Middle link of a three-piece ejector cartridge: it takes the jet of the nozzle before it, adds suction air and feeds the diffuser. Datum: its own inlet end.
- The nozzle before it has a spigot 10.04 mm across and 4 mm long, to be held without glue. Its tip, 7.4 mm outside and 5.8 mm inside, stands at 10.5 mm. Suction air must reach this jet from the side.
- A wall with a 13 H7 bore stands from 22 to 30 mm; the stages on its two sides must be sealed from each other.
- The diffuser starts at 55 mm with a 15 H7 bore, 14 mm deep, and is carried by this part. Its side windows lie from 59.3 to 68.8 mm.
- The cartridge is pulled out through a 17.5 mm bore. Neighbouring cartridges stand 19.5 mm away.
- 900 a year.

This part must hold one nozzle, let air in round it and plug into another, all on one axis. I turn it from 6061-T6 bar in two chuckings.

The inlet end is a cage, bored 10 H7 and 14 mm deep. The spigot is pressed into its first 4 mm. Two 6.5 mm cross holes, drilled in a jig, make four windows round the tip.

A 60° cone then leads to a 7 mm bore, and the last 22 mm widen to 9 mm to recover pressure.

The 12.9 mm body slides in the wall. Its groove for a 1.5 mm O-ring starts at 24.5 mm and leaves 1.8 mm of metal over the bore.

At 55 mm a 17 mm collar stops the diffuser; it is the widest place and passes the 17.5 mm bore. A 15.04 mm spigot carries the diffuser, and the nose ends at 64 mm, level with the middle of its windows.

The model, in CadQuery:

```python
"""Third nozzle."""

import math
import cadquery as cq

LEAD_IN = 0.4
STAGES = [(22, 46), (54, 78), (86, 127)]  # the three suction chambers, from and to; like THIRD_X and DIFFUSER_X, counted from the inlet face of the block that holds the cartridges. The model's Z counts from this part's own inlet end, at THIRD_X
THIRD_SEAT = 13
DIFFUSER_SEAT = 17.5
CARTRIDGE_PLAY = 0.1
COLLAR_L = 2
THIRD_L, THIRD_COLLAR, THIRD_BORE, THIRD_EXIT, THIRD_CONE = 64, 17, 7, 9, 22
THIRD_CAGE, DIFFUSER_CAGE, CAGE_L = 10, 15, 14  # bored H7; a cage holds the nozzle before it and lets the air in round its jet
THIRD_WINDOW = 6.5
WINDOWS = 4
WINDOW_LAND = 0.25
SPIGOT_L, SPIGOT_PRESS = 4, 0.04
MOUTH_ANGLE = 60
LIP = 0.8
THIRD_X = STAGES[1][0] + COLLAR_L
DIFFUSER_X = 111
GROOVE_DEPTH = 1.2
GROOVE_W = 2
THIRD_GROOVE = 24.5
THIRD_D = THIRD_SEAT - CARTRIDGE_PLAY


def collar_and_nose(body, collar, shoulder, cage, outlet, length):
    """A collar that ends at the shoulder, the spigot that is pressed into the next cage, and the nose behind it."""
    spigot = cage + SPIGOT_PRESS
    return [(body, shoulder - COLLAR_L), (collar, shoulder - COLLAR_L), (collar, shoulder), (spigot, shoulder), (spigot, shoulder + SPIGOT_L), (outlet + 2 * LIP, length)]


def venturi(mouth, start, bore, outlet, cone, length):
    """Inlet cone, parallel throat, widening outlet."""
    return [(mouth, start), (bore, start + (mouth - bore) / 2 / math.tan(math.radians(MOUTH_ANGLE / 2))), (bore, length - cone), (outlet, length)]


def chamfered(d, way):
    """The lead-in at an inlet end: way is -1 on the outside and 1 in a cage."""
    return [(d + way * LEAD_IN, 0), (d, LEAD_IN)]


THIRD_OUTSIDE = chamfered(THIRD_D, -1) + collar_and_nose(THIRD_D, THIRD_COLLAR, DIFFUSER_X - THIRD_X, DIFFUSER_CAGE, THIRD_EXIT, THIRD_L)
THIRD_INSIDE = chamfered(THIRD_CAGE, 1) + venturi(THIRD_CAGE, CAGE_L, THIRD_BORE, THIRD_EXIT, THIRD_CONE, THIRD_L)


def turned(outside, inside, seat, groove):
    """A nozzle as it leaves the lathe, with the groove for its O-ring."""
    ring = (
        cq.Workplane("XZ")
        .moveTo(seat / 2, groove + GROOVE_W / 2)
        .rect(2 * GROOVE_DEPTH, GROOVE_W)
        .revolve(360, (0, 0, 0), (0, 1, 0))
    )
    return (
        cq.Workplane("XZ")
        .polyline([(d / 2, z) for d, z in outside + inside[::-1]])
        .close()
        .revolve(360, (0, 0, 0), (0, 1, 0))
        .cut(ring)
    )


def window_z(window):
    return CAGE_L - WINDOW_LAND - window / 2


blank = turned(THIRD_OUTSIDE, THIRD_INSIDE, THIRD_SEAT, THIRD_GROOVE)
window = THIRD_WINDOW

drill = (
    cq.Workplane("YZ", origin=(0, 0, window_z(window)))
    .circle(window / 2)
    .extrude(DIFFUSER_SEAT, both=True)
)

nozzle = blank
for i in range(WINDOWS // 2):
    nozzle = nozzle.cut(drill.rotate((0, 0, 0), (0, 0, 1), i * 360 / WINDOWS))

result = nozzle
```
